Please design the seal between a robot's cast base and the connector box screwed to it. We need 300 a year.

Coordinates are y across and z above the floor. The box's back face spans y ±75 and z 19 to 153, with both upper corners cut off by 25 mm at 45°. The base has an opening of 66 by 106 mm round y 0, z 85. A cable entry frame, 58 wide and 98 high, stands on the box's back about the same centre and reaches into the opening.

Four M6 screws at y ±45, z 62 and 118 pull the joint together; their heads are inside the box. The gap left for the seal is 1 mm, and nothing but the seal holds the faces apart. An M5 hole comes through the box's back at y −45, z 90 and must be closed too.

Expect splashes, dust and traces of grease. Some water also drains through the inside of the base. The joint doesn't move.

The joint is flat and still, so a flat sheet gasket will do. NBR stands the grease. At 300 a year it is laser-cut, which needs no die.

The sheet is 1 mm thick, as the gap asks, and the screws squeeze it. Its outline follows the box's back just inside the edge, so no rubber sticks out: y ±74 and z 20 to 152, with the two cut corners.

The window is 66 by 106 mm with 12 mm corners. It clears the cable entry frame by 4 mm all round and is flush with the rim of the base's opening.

The screw holes are 6.6 mm. They lead into the box, so they must stay dry. Between each hole and the window 8.7 mm of rubber remains, which keeps out water from the base, and toward the sheet's edge at least 24 mm, which keeps out splashes. The sheet is left whole over the M5 hole at y −45, z 90 and closes it.

The part in CadQuery (millimetres):

```python
"""Box gasket, drawn flat on z = 0: x is the brief's y, and y is its z, the height above the floor."""

import cadquery as cq

CLEARANCE = {2: 2.4, 3: 3.4, 4: 4.5, 5: 5.5, 6: 6.6, 8: 9, 10: 11, 12: 13.5}

COVER_GASKET = 1
NECK_WINDOW = cq.Sketch().push([(0, 85)]).rect(66, 106).reset().vertices().fillet(12)  # round the box's cable entry
BOX_JOINT = [(74, 20), (74, 128), (50, 152), (-50, 152), (-74, 128), (-74, 20)]

window = cq.Workplane("XY").placeSketch(NECK_WINDOW).extrude(COVER_GASKET)

sheet = (
    cq.Workplane("XY")
    .polyline(BOX_JOINT)
    .close()
    .extrude(COVER_GASKET)
    .edges("|Z")
    .fillet(3)
    .cut(window)
    .faces(">Z")
    .workplane(origin=(0, 90, 0))
    .rarray(90, 56, 2, 2)
    .hole(CLEARANCE[6])
)

result = sheet
```
